Steel barbells get racked against a steel plate, and we want something between them that spares the bar's knurling and the paint. The plate is flat, 70 mm wide and 186 mm long, upright, with tapped M6 holes on its centre line 68 and 156 mm below its top edge. The shaft comes to rest against the lowest part, about 180 mm down, after sliding or bumping down the face. The resting push is under 100 N, but knocks are harder. No metal may stand where the bar can touch it. Owners should be able to change a worn one. 4,000 a year.

HDPE is tough and slippery and softer than the knurl, so the liner wears instead of the bar. It is a flat piece, so it is routed from 8 mm sheet, which needs no mould at this quantity.

It covers the whole plate, 70 × 186 mm, with 6 mm corners. Two countersunk M6 screws hold it, so an owner can change it with a hex key. The countersinks are wide enough to sink the 13.4 mm heads 1 mm below the face, out of the bar's reach until the plastic has worn that far. They are 4.4 mm deep at the cone, which leaves 3.6 mm of plastic under the heads.

The model, in CadQuery:

```python
"""Back liner. Its top edge is y = 0 and y runs down the plate; z = 0 lies on the steel."""

import cadquery as cq

PLATE, HEAVY, LIGHT = 8, 10, 6  # steel plate
BEND_R = {LIGHT: 8, PLATE: 10, HEAVY: 16}  # inside radius of a bend in each
CORNER = 6  # corners that hands meet
SCREW_HOLE = 6.6
CUP_W = 70
CUP_TOP = 30
CUP_DROP = 182
LINER_T, CSK_D, CSK_SUNK = 8, 13.4, 1
BACK_SCREWS = (68, 156)  # down from the plate's top edge
HEEL = HEAVY + BEND_R[HEAVY]  # outside radius of the steel's bend below the flat plate
BACK_L = CUP_TOP + CUP_DROP - HEEL
length = BACK_L
screws = BACK_SCREWS

liner = (
    cq.Workplane("XY")
    .box(CUP_W, length, LINER_T, centered=(True, False, False))
    .edges("|Z")
    .fillet(CORNER)
    .faces(">Z")
    .workplane(origin=(0, 0, 0))
    .pushPoints([(0, y) for y in screws])
    .cskHole(SCREW_HOLE, CSK_D + 2 * CSK_SUNK, 90)
)

result = liner
```
